A push rod inside a pallet fork gets its thrust from a lever. This part joins the two and sets the rod's length, which levels the fork.

With the lever pin's axis as datum:
- Pin 25 mm, in a pressed bush 25 x 28 mm, 40 long.
- The lever's arms leave 42 mm between them. The lever's hub, 50 mm across, has its axis 54 mm from the pin's.
- The rod is a 25 mm square bar. Its end face is nominally 45 mm away and has an M16 thread 46 mm deep.
- A thin M16 lock nut, 8 mm high, secures the setting.
- The length must be adjustable by 4 mm both ways, in steps of 1 mm.
- Thrust 37 kN at every lift, 500,000 lifts, hardly any pull.

Quantity: 600 a year.

The thread is the narrowest place: 37 kN on M16's 157 mm² is about 235 MPa, half a million times. That calls for 42CrMo4, bought as square bar already quenched and tempered, so nothing warps after machining. The eye is milled and reamed, the shank turned and threaded.

The head has a radius of 21. That leaves 7 mm round the bush and 8 mm to the lever's hub. It is 40 wide, as long as the bush, with 1 mm free at each arm. A neck 20 mm thick joins it with fillets of 10.

The neck ends 28 mm from the pin, and the thread runs from 32 to the shank's end at 80. With the lock nut on, the rod can come 5 mm closer. Backed out by 4, it still has about 29 mm of thread.

The eye is the same both ways up, so it can be set by half turns, and half of M16's 2 mm pitch gives the 1 mm step.

The model, in FreeCAD:

```python
"""Rod eye."""

import math

import FreeCAD as App
import Part
from FreeCAD import Vector

MAIN_BUSH = 28
ROD_EYE_W = 40
EYE_W = 20
HEEL_EYE_R = 21
EYE_NECK = 28
EYE_L = 80


def eye(radius, neck, length):
    """An eye for a rod's bush, blended into its neck."""
    blend = 10
    half = neck / 2
    z = -ROD_EYE_W / 2

    # centre of the blend, tangent to the eye and to the side of the neck
    cy = half + blend
    cx = math.sqrt((radius + blend) ** 2 - cy ** 2)
    tx = cx * radius / (radius + blend)
    ty = cy * radius / (radius + blend)
    angle = (math.atan2(-cy, -cx) - math.pi / 2) / 2
    mx = cx + blend * math.cos(angle)
    my = cy + blend * math.sin(angle)

    outline = Part.Wire([
        Part.LineSegment(Vector(length, -half, z), Vector(length, half, z)).toShape(),
        Part.LineSegment(Vector(length, half, z), Vector(cx, half, z)).toShape(),
        Part.Arc(Vector(cx, half, z), Vector(mx, my, z), Vector(tx, ty, z)).toShape(),
        Part.Arc(Vector(tx, ty, z), Vector(-radius, 0, z), Vector(tx, -ty, z)).toShape(),
        Part.Arc(Vector(tx, -ty, z), Vector(mx, -my, z), Vector(cx, -half, z)).toShape(),
        Part.LineSegment(Vector(cx, -half, z), Vector(length, -half, z)).toShape(),
    ])
    body = Part.Face(outline).extrude(Vector(0, 0, ROD_EYE_W))
    return body.cut(Part.makeCylinder(MAIN_BUSH / 2, ROD_EYE_W + 2, Vector(0, 0, z - 1)))


part = eye(HEEL_EYE_R, EYE_W, EYE_NECK)

# M16
axis = Vector(1, 0, 0)
shank = Part.makeCylinder(8, EYE_L - 1.5 - EYE_NECK, Vector(EYE_NECK, 0, 0), axis)
tip = Part.makeCone(8, 6.5, 1.5, Vector(EYE_L - 1.5, 0, 0), axis)

result = part.fuse(shank.fuse(tip)).removeSplitter()
Part.show(result)
```
